Our toy puppy needs a black nose that a three-year-old can't pull off: allow for 30 N downward. It sits on the upper tip of the muzzle. Coordinates are x aft and z up from the floor, in mm.

The muzzle is 20 wide with its top at z 202 at x −92, 30 wide and z 206 at x −90, and 37 wide and z 208.8 at x −86. A socket of 5.2 is sunk into it, on an axis that points forward and up at 45° through x −91.3, z 200.3. The socket's floor lies 3.5 below that point along the axis. Behind the floor, 1.3 thick, is a hole for a 2.3 × 6 self-tapping screw, driven from inside the head. The nose should look forward, about 15° above level. 100,000 a year.

Cement alone is a poor guard against a child's pull, so the nose is held from inside the head by the screw. A 5 mm post fills the socket to its floor. Its 1.8 mm pilot hole is 5.3 mm deep, and the screw reaches 4.7 mm into it. The screw's point takes up 1.8 mm of that, so the full thread bites over 2.9 mm. That is ample for 30 N: at 20 MPa in shear, the ABS round the thread holds π × 2.3 × 2.9 × 20, or about 400 N.

The visible part is a rounded triangle, about 18 mm wide and 11 high, point down. Its sections lean 30° from the post's axis, so the front looks 15° above level while the post keeps the socket's 45°. They shrink toward the front, which rounds the nose and leaves no edge to grip.

The back is cut to the muzzle's surface with a gap of 0.04 mm. Since that surface is curved, the seat also keeps the nose from turning on its round post.

It is injection moulded in black ABS, coloured right through, so scratches don't show white. The mould opens along the post.

CAD program (CadQuery, mm):

```python
"""Nose. Its origin is the point at x -91.3, z 200.3 on the socket's axis. Z runs along the post, forward and up at 45 degrees; Y runs aft and up."""

import math
import cadquery as cq

CEMENT = 0.04                               # gap between nose and muzzle; it stays dry, since the screw holds the nose
PILOT = 1.8                                 # for a 2.3 self-tapping screw
HEAD = [(-92.5, 4, 187, 196, 2.2, 191), (-92, 10, 178, 202, 2.5, 190), (-90, 15, 168, 206, 2.8, 187),
        (-86, 18.5, 158, 208.8, 2.9, 182), (-76, 22.5, 149, 211.3, 2.7, 177), (-64, 27.5, 143, 214.3, 2.3, 175),
        (-52, 32.5, 138, 223, 2.2, 174), (-36, 37.5, 132, 231, 2.3, 174), (-18, 40, 130, 233.3, 2.4, 174),
        (0, 39.3, 130, 230, 2.4, 174), (14, 35.5, 130, 222.5, 2.35, 174), (26, 30, 130, 212, 2.3, 174),
        (34, 25, 130, 204, 2.3, 174)]      # x, half width, bottom, top, fullness, widest line
NOSE_AT, NOSE_LEAN, NOSE = (-91.3, 200.3), 15, [(-15, 4.6), (0, -7.6), (15, 4.6)]
NOSE_RINGS = [(-4, 1.04), (0.5, 1), (2.4, 0.9), (3.7, 0.66), (4.3, 0.3)]        # height, share of the outline
NOSE_POST_D = 5
NOSE_POST_Z = -3.5


def tan(degrees):
    return math.tan(math.radians(degrees))


def outline(points, z, radius):
    wire = cq.Wire.makePolygon([cq.Vector(*p, z) for p in points], close=True)
    return wire.fillet2D(radius, wire.Vertices())


def section(x, wide, z0, z1, n, mid):
    """The outline across X at x: wide to each side at height mid, z0 to z1 high; n: 2 an ellipse, 3 full."""
    edges = []
    for high in (z1 - mid, z0 - mid):
        turns = [k * math.pi / 200 for k in range(201)]
        rise = [abs(math.sin(t)) ** (2 / n) if 0 < k < 200 else 0 for k, t in enumerate(turns)]
        fine = [(x, wide * math.copysign(abs(math.cos(t)) ** (2 / n), math.cos(t)), mid + high * r)
                for t, r in zip(turns, rise)]
        run = [0]
        for a, b in zip(fine, fine[1:]):
            run.append(run[-1] + math.dist(a, b))
        points = [cq.Vector(fine[0])]
        for k in range(1, 12):
            s = run[-1] * k / 12
            i = sum(r <= s for r in run) - 1
            a, b = cq.Vector(fine[i]), cq.Vector(fine[i + 1])
            points.append(a + (b - a) * ((s - run[i]) / (run[i + 1] - run[i])))
        points.append(cq.Vector(fine[-1]))
        ways = [cq.Vector(0, 0, way * high).normalized() * (run[-1] / 12) for way in (1, -1)]
        edges.append(cq.Edge.makeSpline(points, tangents=ways, parameters=list(range(13)), scale=False))
    return cq.Wire.assembleEdges(edges)


def even(rows, count):
    """Rows at even steps, on curves that pass through the given ones and never overshoot them."""
    steps = [math.hypot(b[0] - a[0], max(abs(v - u) for u, v in zip(a[1:4], b[1:4]))) for a, b in zip(rows, rows[1:])]
    rates = [[(v - u) / h for u, v in zip(a, b)] for a, b, h in zip(rows, rows[1:], steps)]
    slopes = [rates[0], *([2 * p * q / (p + q) if p * q > 0 else 0 for p, q in zip(a, b)] for a, b in zip(rates, rates[1:])), rates[-1]]
    out = []
    for i in range(count):
        s, k = i * sum(steps) / (count - 1), 0
        while k < len(steps) - 1 and s > steps[k]:
            s, k = s - steps[k], k + 1
        t, h = s / steps[k], steps[k]
        out.append([(1 + 2 * t) * (1 - t) ** 2 * a + t * (1 - t) ** 2 * h * p + t * t * (3 - 2 * t) * b + t * t * (t - 1) * h * q
                    for a, b, p, q in zip(rows[k], rows[k + 1], slopes[k], slopes[k + 1])])
    return out


head_body = cq.Solid.makeLoft([section(*row) for row in even(HEAD, 32)])

NOSE_FRAME = cq.Location(cq.Plane(origin=(NOSE_AT[0], 0, NOSE_AT[1]), xDir=(0, -1, 0), normal=(-1, 0, 1)))

lean = 45 - NOSE_LEAN
rings = [outline([(x * f, y * f + (z - 1.5) * tan(lean)) for x, y in NOSE], z, 3.4 * f) for z, f in NOSE_RINGS]
muzzle = head_body.moved(cq.Location((0, 0, CEMENT)) * NOSE_FRAME.inverse)
post = cq.Workplane("XY", origin=(0, 0, NOSE_POST_Z)).circle(NOSE_POST_D / 2).extrude(6.3)
pilot = cq.Workplane("XY", origin=(0, 0, NOSE_POST_Z)).circle(PILOT / 2).extrude(5.3)

nose = (
    cq.Workplane(obj=cq.Solid.makeLoft([ring.rotate(cq.Vector(0, 0, 0), cq.Vector(1, 0, 0), lean) for ring in rings]))
    .cut(cq.Workplane(obj=muzzle))
    .union(post)
    .cut(pilot)
)

result = nose
```
